The middle body of a sealed servo motor grips the stator, takes up about 87 W of its heat and joins two end pieces. From its front face, a steel stack 76.1 mm across lies from 24 to 100 mm; it must not turn under 9 N m. It is inserted from the front, and its taped winding ends are 71 mm across. Both end pieces, at 0 and 138 mm, have 76.95 mm spigots, 5.5 mm long, with O-rings. They are held by M5 screws in front (89 mm circle, 58° from horizontal) and M4 behind (85 mm circle, 58.5°), four each, and clocked by 3 mm pins on 85 mm, at 31.5° in front and 211.5° behind. All angles count anticlockwise from the right, seen from behind, and the screws of each four stand 90° apart. Machine bolts with 10 mm heads pass outside on a 100 mm circle at 45°. On top, at 118.5 mm, a connector needs a 21 mm opening and four M2.5 threads on a 23 mm square. Stay within 89 mm square. Output is 1,000 a year.

The outside is the same from end to end, so I extrude it in 6063, saw it to length and bore it. Aluminium also carries the heat well.

An 83 mm square leaves 3.5 mm of wall over the stack at mid-side. Its corners are relieved to an 8 mm radius round the bolts, and the lands beside them take the end screws. The lands are thin: 1.1 mm between an M5 thread and the relief.

The bore is 76 mm over the stack, for a 0.1 mm shrink fit. At 150 °C it grows by about 0.23 mm and the stack slides in. Retaining compound backs the fit up when the motor runs hot. Behind the stack the bore steps to 74 mm, which stops the stack and clears the winding by 1.5 mm. Ramps at both 77 mm seats ease the O-rings in. The M2.5 holes are blind, so water cannot follow the screws; they leave only about 0.8 mm of metal over the bore, and 0.5 mm under the point of a common 118° drill. Four shallow grooves run along each side.

The part in FreeCAD (millimetres):

```python
"""Stator housing: z runs to the rear from its front face, and y up.

STACK_AT and POWER_AT count from the motor's mounting face, which lies FLANGE_T in front of the housing.
"""

import math
import FreeCAD as App
import Part
from FreeCAD import Vector

PITCH = {2.5: 0.45, 3: 0.5, 4: 0.7, 5: 0.8, 8: 1.25}
TAP_DRILL = {2.5: 2.05, 3: 2.5, 4: 3.3, 5: 4.2}
RUN_OUT, SHORT_RUN_OUT = 4, 1.6  # pitches that a blind hole is drilled past its thread; short where the wall is thin
LEAD_IN = 0.5
FLANGE_T = 11.5
FRONT_SCREW_CIRCLE = 89
FRONT_SCREW_ANGLE = 58
BODY_W, FLAT_W, RELIEF_R, BODY_EDGE_R = 83, 54.4, 8, 0.8
GROOVE_OFFSETS, GROOVE_R = (15.2, 20.3), 0.5
HOUSING_L = 138
LEAD_ROOM_D = 74  # bored, 1.5 clear of the taped end turns
SPIGOT_SEAT_D = 77
SPIGOT_SEAT_DEPTH = 6
SEAT_LEAD_L, SEAT_LEAD_H = 1, 0.4  # ramp for the O-ring
LAND_CIRCLE, REAR_SCREW_ANGLE, LAND_ANGLE = 85, 58.5, 31.5  # the lands beside each corner relief
FRONT_THREAD_DEPTH, REAR_THREAD_DEPTH = 12.5, 11
PIN_SEAT = 2.98
PIN_DEPTH = 6
STATOR_D = 76
LAMINATION_T, LAMINATIONS, STACK_AT = 0.5, 152, 35.5
STACK_L = LAMINATIONS * LAMINATION_T
STACK_END = STACK_AT + STACK_L
POWER_AT = 130
LEAD_OPENING = 21
SOCKET_SCREW_PITCH = 23
POWER_THREAD_DEPTH = 4.5

ORIGIN = Vector(0, 0, 0)
X, Y, Z = Vector(1, 0, 0), Vector(0, 1, 0), Vector(0, 0, 1)


def polar(radius, angle):
    return radius * math.cos(math.radians(angle)), radius * math.sin(math.radians(angle))


def circle_of(diameter, count, first):
    return [polar(diameter / 2, first + k * 360 / count) for k in range(count)]


FRONT_SCREWS = circle_of(FRONT_SCREW_CIRCLE, 4, FRONT_SCREW_ANGLE)
REAR_SCREWS = circle_of(LAND_CIRCLE, 4, REAR_SCREW_ANGLE)
FRONT_PIN, REAR_PIN = circle_of(LAND_CIRCLE, 2, LAND_ANGLE)
SOCKET_SCREWS = circle_of(SOCKET_SCREW_PITCH * math.sqrt(2), 4, 45)


def tapped_hole(thread, depth, spot, direction, run_out=RUN_OUT):
    """Cutters for a blind tapped hole from a spot on the surface."""
    return [
        Part.makeCylinder(thread / 2, depth, spot, direction),
        Part.makeCylinder(TAP_DRILL[thread] / 2, depth + run_out * PITCH[thread], spot, direction),
    ]


def arc(center, radius, first, last):
    """Arc edge in the XY plane, through the middle of its two angles."""
    points = [center + Vector(*polar(radius, a), 0) for a in (first, (first + last) / 2, last)]
    return Part.Arc(*points).toShape()


def body_section():
    """The square section, its corners relieved for the mounting bolts and their key."""
    half, flat = BODY_W / 2, FLAT_W / 2
    edge, relief = BODY_EDGE_R, flat + RELIEF_R
    # one side and the corner after it
    quarter = [
        Part.makeLine(Vector(half, edge - flat, 0), Vector(half, flat - edge, 0)),
        arc(Vector(half - edge, flat - edge, 0), edge, 0, 90),
        Part.makeLine(Vector(half - edge, flat, 0), Vector(relief, flat, 0)),
        arc(Vector(relief, relief, 0), RELIEF_R, 270, 180),
        Part.makeLine(Vector(flat, relief, 0), Vector(flat, half - edge, 0)),
        arc(Vector(flat - edge, half - edge, 0), edge, 0, 90),
    ]
    return Part.Face(Part.Wire([e.rotated(ORIGIN, Z, 90 * k) for k in range(4) for e in quarter]))


shoulder = STACK_END - FLANGE_T
housing = body_section().extrude(Vector(0, 0, HOUSING_L))

grooves = []
for k in range(4):
    for offset in GROOVE_OFFSETS:
        for side in (-1, 1):
            groove = Part.makeCylinder(GROOVE_R, HOUSING_L, Vector(BODY_W / 2, side * offset, 0))
            grooves.append(groove.rotated(ORIGIN, Z, 90 * k))
housing = housing.cut(grooves)

seat_r, stator_r, room_r = SPIGOT_SEAT_D / 2, STATOR_D / 2, LEAD_ROOM_D / 2
bores = [
    (0, 0),
    (seat_r + SEAT_LEAD_H, 0),
    (seat_r, SEAT_LEAD_L),
    (seat_r, SPIGOT_SEAT_DEPTH),
    (stator_r, SPIGOT_SEAT_DEPTH + SEAT_LEAD_L),  # lead-in for the stator
    (stator_r, shoulder),
    (room_r + LEAD_IN, shoulder),
    (room_r, shoulder + LEAD_IN),  # lead-in for the end turns
    (room_r, HOUSING_L - SPIGOT_SEAT_DEPTH),
    (seat_r, HOUSING_L - SPIGOT_SEAT_DEPTH),
    (seat_r, HOUSING_L - SEAT_LEAD_L),
    (seat_r + SEAT_LEAD_H, HOUSING_L),
    (0, HOUSING_L),
    (0, 0),
]
profile = Part.Face(Part.makePolygon([Vector(r, 0, z) for r, z in bores]))
housing = housing.cut(profile.revolve(ORIGIN, Z, 360))

holes = []
for x, y in FRONT_SCREWS:
    holes += tapped_hole(5, FRONT_THREAD_DEPTH, Vector(x, y, 0), Z)
for x, y in REAR_SCREWS:
    holes += tapped_hole(4, REAR_THREAD_DEPTH, Vector(x, y, HOUSING_L), -Z)
holes.append(Part.makeCylinder(PIN_SEAT / 2, PIN_DEPTH, Vector(*FRONT_PIN, 0), Z))
holes.append(Part.makeCylinder(PIN_SEAT / 2, PIN_DEPTH, Vector(*REAR_PIN, HOUSING_L), -Z))

power = Vector(0, BODY_W / 2, POWER_AT - FLANGE_T)
holes.append(Part.makeCylinder(LEAD_OPENING / 2, BODY_W / 4, power, -Y))
for x, z in SOCKET_SCREWS:
    holes += tapped_hole(2.5, POWER_THREAD_DEPTH, power + Vector(x, 0, z), -Y, SHORT_RUN_OUT)
housing = housing.cut(holes)

result = housing.removeSplitter()
Part.show(result)
```
